- Job: spacer in the foot of a small walking toy robot, between the foot's frame and a toe beam. It is also the landing for the ankle's stop.
- Gap between the two neighbours: 10.2 mm.
- Two pins cross the gap, 10 mm apart on one level line. They are 5.8 mm thick, with friction bands of 6.2 mm that must pass through. A 7 mm collar enters the near face by 0.8 mm. Lips of 6.7 mm need a ledge 0.9 mm below the far face. The pins are split, and their legs close by 0.35 mm each, so bands and lips go through a 6 mm hole.
- The stop lands on top, 4.9 mm above the pin line, with up to 7 N.
- It is also a general kit piece: in other builds, pins on a 10 mm grid must enter from any side, the ends included.
- Indoor use by children, with falls.
- 100,000 a year.

The spacer has to take pins from every side, so it is a two-hole beam, 19.8 mm long and 9.8 mm square. That leaves 0.2 mm at each side in the 10.2 mm gap and puts the top 4.9 mm above the pin line.

Holes of 6 mm cross at each grid point. Each has a counterbore of 7.2 × 0.9 mm at both faces, which takes a collar on one side and gives the lips their ledge on the other. The end holes are 3 mm deep and open into the first crossing, so a short pin can snap in there.

Between the holes the plastic would form a thick lump that sinks as it cools. Pockets 2.2 mm deep on two sides, joined by a 1 mm slit, take it out and leave a wall round each hole.

It is moulded in ABS, which is tough enough for falls. Four slides form the sides and ends with their holes. The 7 N from the stop is small for this section.

The model, in CadQuery:

```python
"""Beam 2."""

from math import radians, tan
import cadquery as cq

DRAFT = 0.6
GAP = 0.1  # each piece stays this far inside its cell of the grid
PITCH = 10
BEAM = PITCH - 2 * GAP
BEAM_END_R = 4.2
HOLE = 6
HOLE_WAIST, HOLE_SLOPE = HOLE - 0.04, tan(radians(1))  # the drafted holes, at their narrowest
CBORE, CBORE_DEEP = 7.2, 0.9
END_HOLE_DEEP = 3  # opens into the first crossing of holes
POCKET_W, POCKET_H, POCKET_DEEP, POCKET_R = 3.2, 7.6, 2.2, 4.5
SLIT_W, SLIT_H = 1, 5


def turned(plane, profile):
    """A profile of (radius, height), revolved about the plane's local Y."""
    return cq.Workplane(plane).polyline(profile).close().revolve(360, (0, 0), (0, 1))


def mirrored(half):
    """Completes a (radius, z) profile about z = 0."""
    return half + [(r, -z) for r, z in reversed(half) if z]


def face_hole():
    """A counterbored pin hole along Z, drafted from its middle."""
    land = BEAM / 2 - CBORE_DEEP
    return turned("XZ", mirrored([(0, PITCH / 2), (CBORE / 2, PITCH / 2), (CBORE / 2, land), (HOLE_WAIST / 2 + land * HOLE_SLOPE, land), (HOLE_WAIST / 2, 0)]))


def cross_hole():
    """A counterbored pin hole along Y."""
    land = BEAM / 2 - CBORE_DEEP
    return turned("XY", mirrored([(0, PITCH / 2), (CBORE / 2, PITCH / 2), (CBORE / 2, land), (HOLE / 2, land)]))


def pocket():
    """The waisted pockets between two holes on both Y faces, and the slit that joins them."""
    floor = BEAM / 2 - POCKET_DEEP
    waist = turned("XY", [(0, -floor), (POCKET_R - GAP / 5, -floor), (POCKET_R - GAP / 5 - POCKET_DEEP * HOLE_SLOPE, -PITCH / 2), (0, -PITCH / 2)])
    slit = cq.Workplane("ZX", origin=(0, -floor, 0)).rect(SLIT_H, SLIT_W).extrude(floor, taper=DRAFT)
    half = (
        cq.Workplane("ZX", origin=(0, -PITCH / 2, 0))
        .rect(POCKET_H, POCKET_W)
        .extrude(PITCH / 2 - floor, taper=DRAFT)
        .cut(waist.translate((-PITCH / 2, 0, 0)))
        .cut(waist.translate((PITCH / 2, 0, 0)))
        .union(slit)
    )
    return half.union(half.mirror("XZ"))


holes = 2

span = (holes - 1) * PITCH
beam = (
    cq.Workplane("XY", origin=(span / 2, 0, 0))
    .box(span + BEAM, BEAM, BEAM)
    .edges("|Z")
    .fillet(BEAM_END_R)
)
for end in ("<X", ">X"):
    beam = (
        beam.faces(end)
        .workplane(origin=(0, 0, 0))
        .cboreHole(HOLE, CBORE, CBORE_DEEP, depth=END_HOLE_DEEP)
    )
for i in range(holes):
    beam = beam.cut(face_hole().translate((i * PITCH, 0, 0)))
    beam = beam.cut(cross_hole().translate((i * PITCH, 0, 0)))
for i in range(holes - 1):
    beam = beam.cut(pocket().translate(((i + 0.5) * PITCH, 0, 0)))

result = beam
```
